The inner of two nested hoops in a wheelchair's backrest also helps to hold a control unit behind the sitter's head. With the datum on the chair's midplane at the level where the seat tubes turn up, its legs start 122 mm up and 68 mm to each side, lean 2.7 degrees outward, and sit for their lowest 57 mm in sleeves of 19.3 mm bore, each with an M5 screw from front to back 24.5 mm above the leg's end. At the top it is gripped between two flat faces 19 mm apart, centred 525 mm up, below another hoop's underside at 537 and clear of two blocks that fill 72.5 to 97.5 mm each side from 516 up; each leg takes 125 N backwards at the top, and five are made a year.

Sleeves and grip both call for 19 mm tube. I use 6061-T6 with a 3 mm wall, 526 mm³ in bending. Where a leg leaves its sleeve, 125 N on 345 mm is 43 Nm, or 82 MPa of about 240.

The top's centreline is at 521 mm, which puts the tube between the gripping faces and 7 mm below the outer hoop. The blocks decide the corners. A 48 mm bend would run about 1 mm into them; 66 mm passes with nearly 7 mm to spare. The tube is bent soft and aged afterwards, since hard 6061 may crack in bends like these.

Two 5.5 mm holes take the sleeve screws. They are drilled in a jig after bending, so that they match the sleeves whatever the bend's spring-back. The hoop has no other holes. Nothing on the chair is fixed to the legs above the sleeves or passes through them, so a further pair there would be drilled for no use.

The model, in build123d:

```python
"""Inner hoop."""

from math import cos, radians, sin, tan
from build123d import *

SIDES = (-1, 1)  # left, right, seen from the front
CLEAR = {3: 3.4, 4: 4.5, 5: 5.5, 6: 6.6, 8: 9}  # clearance holes
SEAT_Y, SEAT_Z, SEAT_TILT = -193, 477, 5
BOARD_T = 20
PIPE = 19
PIPE_WALL = 3
PIPE_Z = -BOARD_T - PIPE / 2
INNER_X = 62
INNER_SPLAY = 2.7
BACK_Y, JOINT_UP, JOINT_GAP = 230, 122, 1
INNER_TOP = 931
INNER_R = 66
SLEEVE_SCREW = 25
Y = Vector(0, 1, 0)


def sine(angle):
    return sin(radians(angle))


def cosine(angle):
    return cos(radians(angle))


def tangent(angle):
    return tan(radians(angle))


def at(point, z_dir, x_dir=None):
    """The place whose z points along z_dir."""
    return Plane(origin=point, z_dir=z_dir, x_dir=x_dir).location


def spot(place, x=0.0, y=0.0, z=0.0):
    """A point of a place, in the chair's frame."""
    return (place * Pos(x, y, z)).position


SEAT = Pos(0, SEAT_Y, SEAT_Z) * Rot(-SEAT_TILT, 0, 0)
CORNER_S = (BACK_Y - SEAT_Y - PIPE_Z * sine(SEAT_TILT)) / cosine(SEAT_TILT)  # where the seat tubes turn up
CORNER_Z = spot(SEAT, 0, CORNER_S, PIPE_Z).Z


def leg_point(x, splay, along):
    """A point on the right leg of a hoop, from the seat tube's corner."""
    return Vector(x + along * sine(splay), 0, along * cosine(splay))


def hoop_points(x, splay, top):
    foot, corner = leg_point(x, splay, JOINT_UP + JOINT_GAP / 2), leg_point(x, splay, (top - CORNER_Z) / cosine(splay))
    return [Vector(-foot.X, 0, foot.Z), Vector(-corner.X, 0, corner.Z), corner, foot]


def hoop_holes(x, splay, along=JOINT_UP + SLEEVE_SCREW):
    hole = leg_point(x, splay, along)
    return [Vector(side * hole.X, 0, hole.Z) for side in SIDES]


def bent(points, radius, d, wall=0.0):
    """Tube or wire along the points, with a bend of one radius at each corner."""
    with BuildPart() as tube:
        with BuildLine() as path:
            last = points[0]
            for before, corner, after in zip(points, points[1:], points[2:]):
                into, out = (corner - before).normalized(), (after - corner).normalized()
                setback = radius * tangent(into.get_angle(out) / 2)
                Line(last, corner - into * setback)
                last = corner + out * setback
                TangentArc(corner - into * setback, last, tangent=into)
            Line(last, points[-1])
        with BuildSketch(Plane(points[0], z_dir=points[1] - points[0])):
            Circle(d / 2)
            if wall:
                Circle(d / 2 - wall, mode=Mode.SUBTRACT)
        sweep(path=path.line)
    return tube.part


def through(d, direction, points, length=60):
    """Holes through the piece that is being built, centred on the points."""
    with Locations(*[at(point, direction) for point in points]):
        Cylinder(d / 2, length, mode=Mode.SUBTRACT)


with BuildPart() as hoop:
    add(bent(hoop_points(INNER_X, INNER_SPLAY, INNER_TOP), INNER_R, PIPE, PIPE_WALL))
    through(CLEAR[5], Y, hoop_holes(INNER_X, INNER_SPLAY))

result = hoop.part
```
